- Carries one front motor of a quadcopter, left or right. Dealers replace it after crashes, so it must be cheap.
- Datum: motor axis; u points outboard along the arm, v across it, mm.
- Motor: four M3 on a 19 mm circle, at 45° to u. A retaining screw with a 6.6 mm head faces the arm on the axis. The bell is 34.5 mm across.
- Two 3 mm plates clamp the arm from u = -91 inward, 6 mm apart. M3 screws pass at (-99.4, 0), (-130.4, 2.4) and (-148.2, -13.7).
- The last screw is on the aircraft's centre line, where the opposite arm begins.
- Another M3 screw at (-135.2, -26.1) holds electronics and stays in. The arm must still pull out, 11.5° off +u toward -v.
- The rear arm's root lies between the same plates. Its near edge runs from (-133.7, -42.7) to (-142.0, -41.0).
- Load at the motor, upward: 25 N in flight, 44 N in a hard landing on two feet.
- Outdoors, -20 to 40 °C. 4,000 a year.

A spare that must be cheap points to a flat piece routed from sheet. I take 6 mm phenolic laminate, with its fibres along the arm. Being flat, the same piece serves left and right when turned over.

The arm widens from 10.8 mm behind the motor to 15.6 mm near the clamp, as the bending moment grows. At the outer clamp screw 12.5 mm of width is left beside the hole: 44 N x 99.4 mm over 75 mm³ is 58 MPa, against about 100. Twice that load, on one foot, would break it. It is a springy arm all the same; carbon would be far stiffer and dearer.

The root is notched round the screw that stays, 3.4 mm wide and open toward the centre line, so the arm slides off it. At the shared screw each arm has half a hole.

An 8 mm hole on the motor axis gives access to the retaining screw. One horn of the tip reaches about 27 mm from the axis, past the bell, and takes knocks from that side.

The model, in build123d:

```python
"""Front arm."""

from math import cos, radians, sin
from build123d import *

ARM_T = 6
M3_CLEAR = 3.2
CORNER_R = 1.3  # routed corners
FRONT = ((142.5, -98), -11.5, -1)
ARM_NECK_U, ARM_NECK_HALF, ARM_TAPER = -14, 5.4, 0.029
ARM_TIP = [(ARM_NECK_U, ARM_NECK_HALF), (-10.5, 7), (-8.5, 9.8), (-5, 10.8), (2, 11.8), (20.8, 16.8), (22.8, 13.8), (11.7, 2.4),
           (13.2, -10), (11, -12.5), (2, -10.8), (-5, -10.5), (-8.5, -9.8), (-10.5, -7), (ARM_NECK_U, -ARM_NECK_HALF)]
MOTOR_CIRCLE, SHAFT_HOLE = 19, 8  # 28xx motor mount, four M3 on a 19 circle
FRONT_LOBE_U = -96
LOBE_SCREW_IN = 3.4
ARM_GAP = 0.1  # from each arm root to the centre line
ROOT_SLOT_X, ROOT_SIDE_X, ROOT_GAP = 11.5, 20, 1.5  # the roots of front and rear arms stop short of each other
ROOT_NOTCH, ROOT_TOES = 3.4, (-49, -4)  # a root is open toward its stack screw, so that the arm slides out sideways with the boards in place
POST_X = 14.2
FRONT_POST = (POST_X, -74.3)
KEY_SCREWS = [(0, -55), (0, 29.5)]
STACK_Y = -30.25
STACK_PITCH = 30.5
NOSE_HALF = 17
WAIST_HALF = 26.3
ROOT_NOSE = -103


def on_arm(arm, u, v=0):
    (x, y), sweep, hand = arm
    c, s = cos(radians(sweep)), sin(radians(sweep))
    return x + u * c - hand * v * s, y + u * s + hand * v * c


def along_arm(arm, x, y):
    """(u, v) of a point of the frame."""
    (x0, y0), sweep, hand = arm
    c, s = cos(radians(sweep)), sin(radians(sweep))
    return (x - x0) * c + (y - y0) * s, hand * ((y - y0) * c - (x - x0) * s)


def arm_edge(arm, u, side):
    return on_arm(arm, u, side * (ARM_NECK_HALF + (ARM_NECK_U - u) * ARM_TAPER))


def edge_at(arm, side, axis, value):
    """Where an arm's edge reaches an x (axis 0) or a y (axis 1)."""
    a, b = arm_edge(arm, 0, side), arm_edge(arm, -1, side)
    return arm_edge(arm, -(value - a[axis]) / (b[axis] - a[axis]), side)


MOTOR_HOLES = [(MOTOR_CIRCLE / 2 * cos(radians(a)), MOTOR_CIRCLE / 2 * sin(radians(a))) for a in (45, 135, 225, 315)]
FRONT_LOBE_SCREW = on_arm(FRONT, FRONT_LOBE_U - LOBE_SCREW_IN)


def outline(points, radius=0, plane=Plane.XY):
    with BuildSketch(plane) as sketch:
        Polygon(*points, align=None)
        if radius:
            fillet(sketch.vertices(), radius)
    return sketch.sketch


def plate(points, thickness, holes, radius=CORNER_R):
    """A flat piece from its outline and its holes, {diameter: places}."""
    with BuildPart() as piece:
        extrude(outline(points, radius), amount=thickness)
        for diameter, places in holes.items():
            with Locations(*places):
                Hole(diameter / 2)
    return piece.part


def arm_blank(arm, root, screws):
    """Along x, which is the way of the fibres. root runs from the short horn's edge round to the long horn's."""
    holes = {M3_CLEAR: [*(along_arm(arm, *place) for place in screws), *MOTOR_HOLES], SHAFT_HOLE: [(0, 0)]}
    return plate([*ARM_TIP, *(along_arm(arm, *place) for place in root)], ARM_T, holes)


def root_finger(aft):
    """The end of a root, which reaches round its stack screw toward the other arm; aft is 1 on a rear arm."""
    end, y, floor = STACK_Y + aft * ROOT_GAP / 2, STACK_Y + aft * STACK_PITCH / 2, (STACK_PITCH + ROOT_NOTCH) / 2
    near, far = y - aft * ROOT_NOTCH / 2, y + aft * ROOT_NOTCH / 2
    return [(ROOT_SIDE_X, end), (ROOT_SLOT_X, end), (ROOT_SLOT_X, near), (floor, near), (floor, far), (ROOT_SLOT_X, far), (ARM_GAP, ROOT_TOES[aft > 0])]


root = [edge_at(FRONT, -1, 0, WAIST_HALF), (WAIST_HALF, -58), (ROOT_SIDE_X, -56), *root_finger(-1), (ARM_GAP, ROOT_NOSE), (NOSE_HALF, ROOT_NOSE), edge_at(FRONT, 1, 0, NOSE_HALF)]
with BuildPart() as piece:
    add(arm_blank(FRONT, root, [FRONT_LOBE_SCREW, FRONT_POST, KEY_SCREWS[0]]))

result = piece.part
```
